This is the upper shell of a table-top pump box for a rehabilitation glove; 30,000 a year. Heights are from the table, x and y from the box's centre, in mm.

- Meets a tub 72 x 106, corners R14, at height 34.3. The tub's straight sides, except by the sockets, carry a tongue 0.9 wide and 1.5 high on the inner half of its 2 mm wall.
- Four 2.6 mm screws rise through posts at (±25, ±42.5), tops at 27, and reach 8 beyond.
- Carries a 1 mm main board, underside at 37.6, fixed by 2 x 5 mm screws from below at (±17.5, -46.5) and (±27.5, -25). Its front edge is at y = -51.4.
- Clears a USB-C socket 8.94 x 3.2, centred at x = -7.5, height 36, in the y = -53 face. Shuts the top of the tub's hole for a 5.5 mm jack, the mirror jack, at x = 7.5 in the same face.
- Takes a flush touch panel 67 x 101 x 1, with a 22 mm wide key board, from y = -10.5 to 45, close beneath. The key board's lamp, at (0, 42), must show through.
- Holds down, in squeezed foam, a pump (axis x = -17.5, height 19, 28.4 across, y = 10.5 to 34.5) and cell (x = 22.8, height 14, 19.9 across, y = ±27).
- Total height under 50.

The cover must locate two boards, hold down two heavy bodies and leave a thin deck for touch keys. Injection-moulded ABS forms all of that in one piece.

Walls are 2 mm with 1° draft. The top falls from 45 to 42.5 mm and has a 1 mm recess for the panel. The deck below is 1.6 mm, so the key board's pads sit 2.6 mm from the finger. Four stops hold the key board sideways. One more at each end, 8 mm wide, 1 mm thick and 1.5 mm deep, stands 0.3 mm clear of it and sets it lengthwise: without these two the board could slide over 5 mm toward the far wall, and its lamp would miss the 4 mm window.

Four bosses, 5.2 mm across, reach down to the tub's posts at 27 mm, with 2.1 mm pilots for the screws. Shorter posts carry the main board. Ribs press on the pump's foam. Two saddles reach down to the cell, and a spine joins them because they are long and only 1.4 mm thick.

The USB opening is a notch open to the seam, so it needs no side core. Behind it the wall is cut to about 1.3 mm, which lets the board bring its socket near the outer face. A rebate along the straight sides takes the tub's tongue with 0.15 mm of play.

The model, in CadQuery:

```python
"""Cover."""

import cadquery as cq

BOX_W, BOX_L, BOX_R = 72, 106, 14
BOX_HIGH, BOX_LOW = 45, 42.5  # top at the port end and at the far end
SEAM_Z = 34.3
WALL, DRAFT, RIB, RIB_DRAFT = 2, 1, 1.4, 0.5
PLAY = 0.2  # between moulded pieces that slip together
LIP_W, LIP_H, LIP_PLAY = 0.9, 1.5, 0.15
PANEL_T = 1
PANEL_RIM = 2.2
DECK = 1.6
LAMP_Y, LAMP_WINDOW = 42, 4
WELLS = [(x, y) for x in (-25, 25) for y in (-42.5, 42.5)]
WELL_TOP = 27
BOSS_D = 5.2
CASE_PILOT = 2.1
BOARD_PILOT = 1.6
PORT_X = 7.5  # USB-C to the left of the middle, mirror jack to the right
USB_W = 8.94
USB_H = 3.2
USB_PLAY = 0.2
FACE_Y = -BOX_L / 2
SEAM = cq.Plane((0, 0, SEAM_Z), (1, 0, 0), (0, 0, 1))
TOP = cq.Plane((0, 0, (BOX_HIGH + BOX_LOW) / 2), (1, 0, 0), (0, BOX_HIGH - BOX_LOW, BOX_L))
PUMP_X = -17.5
PUMP_Z = 19
MOTOR_D = 24.4
PUMP_FOAM = 3
PUMP_RIBS_Y = (15, 30)
CELL_X = 22.8
CELL_Z = 14
CELL_D = 18.6
CELL_FOAM = 1
SADDLE_W, SADDLES_Y = 6, (-3, 17)  # under the cover, on both sides of the cell's middle
FOAM_SQUEEZE = 0.33
BOARD_Z, BOARD_T = 37.6, 1  # parts hang under the board
BOARD_FRONT = -51.4
BOARD_NARROW = 42
BOARD_HOLES = [(x * s, y) for x, y in ((17.5, -46.5), (27.5, -25)) for s in (-1, 1)]
KEY_BOARD_W = 22
KEY_BOARD_FROM = -10.5
KEY_BOARD_TO = 45


def rounded(wide, long, radius):
    return cq.Sketch().rect(wide, long).vertices().fillet(radius)


def rod(d, x, z):
    """A round bar along the box; it hollows the ribs."""
    return cq.Workplane("XZ", origin=(x, BOX_L, z)).circle(d / 2).extrude(2 * BOX_L)


def plan(inset, plane):
    return cq.Workplane(plane).placeSketch(rounded(BOX_W - 2 * inset, BOX_L - 2 * inset, BOX_R - inset))


def under_top(depth):
    """The plane at this depth under the sloping top."""
    return cq.Plane(TOP.toWorldCoords((0, 0, -depth)), TOP.xDir, TOP.zDir)


def above(plane):
    """All the room above a plane, to trim with."""
    return cq.Workplane(plane).rect(2 * BOX_W, 2 * BOX_L).extrude(BOX_HIGH)


def cradle(x, z, d, ribs, base, high):
    """Ribs (places, width, thickness) that reach from base, high up or down, hollowed for a round body."""
    body = cq.Workplane("XY")
    for ys, wide, thick in ribs:
        for y in ys:
            plane = cq.Plane((x, y, base), (1, 0, 0), (0, 0, high))
            body = body.union(cq.Workplane(plane).rect(wide, thick).extrude(abs(high), taper=RIB_DRAFT))
    return body.cut(rod(d, x, z))


PUMP_SEAT, CELL_SEAT = (d + 2 * foam * (1 - FOAM_SQUEEZE) for d, foam in ((MOTOR_D, PUMP_FOAM), (CELL_D, CELL_FOAM)))


def usb_notch():
    """Open to the seam, where the tub shuts it."""
    return (
        cq.Workplane("XZ", origin=(-PORT_X, FACE_Y, BOARD_Z + USB_PLAY - USB_H))
        .placeSketch(rounded(USB_W + 2 * USB_PLAY, 2 * USB_H, USB_H / 2))
        .extrude(-WALL - 0.5)
    )


def tongues(play, high):
    """Along the straight sides of the seam, but for the stretch by the sockets."""
    return (
        cq.Workplane(SEAM)
        .rect(BOX_W, BOX_L - 2 * BOX_R + 2 * play)
        .extrude(high)
        .union(cq.Workplane(SEAM).rect(BOX_W - 2 * BOX_R + 2 * play, BOX_L).extrude(high))
        .intersect(plan(WALL - LIP_W - play, SEAM).extrude(high))
        .cut(plan(WALL + play, SEAM).extrude(high))
        .cut(
            cq.Workplane(SEAM)
            .center(0, FACE_Y)
            .rect(2 * PORT_X + USB_W + 3 - 4 * play, 4 * WALL)
            .extrude(high)
        )
    )


UNDER_DECK = under_top(PANEL_T + DECK)

cover = (
    plan(0, SEAM)
    .extrude(BOX_HIGH + 1 - SEAM_Z, taper=DRAFT)
    .cut(above(TOP))
    .faces(">Z")
    .edges()
    .fillet(1.2)
    .cut(plan(PANEL_RIM, TOP).extrude(-PANEL_T))
)
room = (
    plan(WALL, SEAM)
    .extrude(BOX_HIGH - SEAM_Z, taper=DRAFT)
    .cut(above(UNDER_DECK))
    .faces(">Z")
    .edges()
    .fillet(0.6)
)
cover = cover.cut(room).cut(tongues(LIP_PLAY, LIP_H + PLAY))

# The wall is thinner where the main board carries the USB socket out to its face
cover = cover.cut(
    cq.Workplane("XY", origin=(0, BOARD_FRONT - 0.3 + WALL / 2, SEAM_Z))
    .rect(BOARD_NARROW + 0.6, WALL)
    .extrude(BOARD_Z + BOARD_T + 0.4 - SEAM_Z, taper=DRAFT)
)

# bosses, posts and ribs, up to the deck
bosses = (
    cq.Workplane("XY", origin=(0, 0, WELL_TOP))
    .pushPoints(WELLS)
    .circle(BOSS_D / 2)
    .extrude(BOX_HIGH - WELL_TOP, taper=-RIB_DRAFT)
)
posts = (
    cq.Workplane("XY", origin=(0, 0, BOARD_Z + BOARD_T))
    .pushPoints(BOARD_HOLES)
    .circle((BOSS_D - 0.6) / 2)
    .extrude(BOX_HIGH - BOARD_Z, taper=-DRAFT)
)
pump_ribs = cradle(PUMP_X, PUMP_Z, PUMP_SEAT, [(PUMP_RIBS_Y, 8, RIB)], BOX_LOW, PUMP_Z + 10 - BOX_LOW)
saddles = [(SADDLES_Y, SADDLE_W, RIB), ([sum(SADDLES_Y) / 2], RIB, SADDLES_Y[1] - SADDLES_Y[0])]  # two saddles and their spine
cell_ribs = cradle(CELL_X, CELL_Z, CELL_SEAT, saddles, BOX_LOW, CELL_Z + 6 - BOX_LOW)
for support in (bosses, posts, pump_ribs, cell_ribs):
    cover = cover.union(support.cut(above(under_top(PANEL_T + DECK / 2))))

stops = [(s * (KEY_BOARD_W / 2 + 0.8), y) for s in (-1, 1) for y in (KEY_BOARD_FROM + 8, KEY_BOARD_TO - 8)]
cover = cover.union(cq.Workplane(UNDER_DECK).pushPoints(stops).rect(1, 8).extrude(-1.5))  # locate the key board sideways
end_stops = [(0, KEY_BOARD_FROM - 0.8), (0, KEY_BOARD_TO + 0.8)]
cover = cover.union(cq.Workplane(UNDER_DECK).pushPoints(end_stops).rect(8, 1).extrude(-1.5))  # and lengthwise, with its lamp under the window

cover = (
    cover.cut(
        cq.Workplane("XY", origin=(0, 0, WELL_TOP))
        .pushPoints(WELLS)
        .circle(CASE_PILOT / 2)
        .extrude(BOX_LOW - WELL_TOP - 4, taper=RIB_DRAFT)
    )
    .cut(
        cq.Workplane("XY", origin=(0, 0, BOARD_Z))
        .pushPoints(BOARD_HOLES)
        .circle(BOARD_PILOT / 2)
        .extrude(BOX_HIGH - BOARD_Z)
    )
    .cut(cq.Workplane(UNDER_DECK).center(0, LAMP_Y).circle(LAMP_WINDOW / 2).extrude(DECK))
    .cut(usb_notch())
)

result = cover
```
